All three load conductors of a 160 A breaker pass through one closed current-sensing ring. Design the middle one, from its heater to its terminal.

Datum: centre of the terminal hole, on the terminal's top face. "Along" runs toward the heater, "below" toward the panel.

- **Terminal:** M8 cable lug on top, nut 13 mm across flats underneath, 6.2 kN clamping, in a pocket 21 mm wide.
- **Heater:** upright face 36 mm along, with an M4 joint 15.5 mm below. Its 9 mm washer and bolt go in through the ring from the terminal end.
- **Ring:** 21 to 32 mm along. Its window is 35 mm wide, from 1.5 mm above to 26.5 mm below.
- **Outer conductors:** other phases, 14 mm to each side, 6 to 25 mm below, 18 to 36 mm along, with bends of 4.5 mm outside radius at both ends.
- **Cover:** a tongue holds the strap down, 10 to 13 mm along, its end 0.2 mm above the datum.
- 160 A continuous, 25 kA short circuit, 400 V, 8 kV impulse.
- 50,000 a year.

The terminal face already lies inside the height of the ring's window, so the strap runs straight through at that level and needs only one bend, down to the heater. Its underside stays 8.5 mm above the joint's washer, which leaves the way free for bolt and driver.

It is stamped from copper, 19 × 2.5 mm. That gives 160 / 47.5 = 3.4 A/mm² and leaves 1 mm on each side in the pocket. The nut's chamfered face bears on a circle of about 11.6 mm and presses on the copper with 6,200 / (π/4 × (11.6² − 8.4²)) = 123 MPa, which half-hard copper bears, as it yields at about 200 MPa. The bend has a 2 mm inside radius.

Beside the leg, the outer conductors are less than 5 mm away, while 8 kV wants about 8 mm of air. The strap is therefore coated with 0.25 mm of epoxy from 14 mm along to the end of the leg, edges included. Nearer the terminal the coat would foul the cover's tongue, and the bare copper there has over 8 mm of air. The two joint faces and a 10 mm spot under the M4 washer stay bare, and silver plating keeps their contact resistance low.

The bare face at the heater is still less than 6 mm from the outer conductors. These must therefore get the same 0.25 mm coat where they pass it, before the breaker is made.

The part in FreeCAD (millimetres):

```python
"""Middle load strap."""

import FreeCAD as App
import Part
from FreeCAD import Vector

SEAM = 48
BAR_T, BAR_W, BAR_R = 2.5, 19, 2
TERMINAL_Y = 11
TERMINAL_Z = 37
LUG_HOLE = 8.4
HEATER_Y = (47, 87)
LINK_Z = 21.5
BIMETAL_Y = 52


def bent(points, t, r):
    """The section of sheet that is bent along a centre line."""
    a, b, c = points  # one right-angled bend, at b
    u = (a - b).normalize()
    v = (c - b).normalize()
    middle = (u + v).normalize()
    centre = b + (u + v) * (r + t / 2)
    h, outer = t / 2, r + t
    edges = [
        Part.LineSegment(a - v * h, centre - v * outer),
        Part.Arc(centre - v * outer, centre - middle * outer, centre - u * outer),
        Part.LineSegment(centre - u * outer, c - u * h),
        Part.LineSegment(c - u * h, c + u * h),
        Part.LineSegment(c + u * h, centre - u * r),
        Part.Arc(centre - u * r, centre - middle * r, centre - v * r),
        Part.LineSegment(centre - v * r, a + v * h),
        Part.LineSegment(a + v * h, a - v * h),
    ]
    return Part.Face(Part.Wire([edge.toShape() for edge in edges]))


def about(part, x=0, y=0, z=0):
    """Puts a piece's origin on its pivot or seat."""
    return part.translated(Vector(-x, -y, -z))


x = -BAR_W / 2
y, z = HEATER_Y[0] - BAR_T / 2, TERMINAL_Z - BAR_T / 2
section = bent([Vector(x, TERMINAL_Y - 8, z), Vector(x, y, z), Vector(x, y, LINK_Z - 7.5)], BAR_T, BAR_R)
strap = section.extrude(Vector(BAR_W, 0, 0))
strap = strap.cut(Part.makeCylinder(LUG_HOLE / 2, SEAM, Vector(0, TERMINAL_Y, 0)))
strap = strap.cut(Part.makeCylinder(4.5 / 2, BIMETAL_Y, Vector(0, 0, LINK_Z), Vector(0, 1, 0)))

result = about(strap, 0, TERMINAL_Y, TERMINAL_Z)
Part.show(result)
```
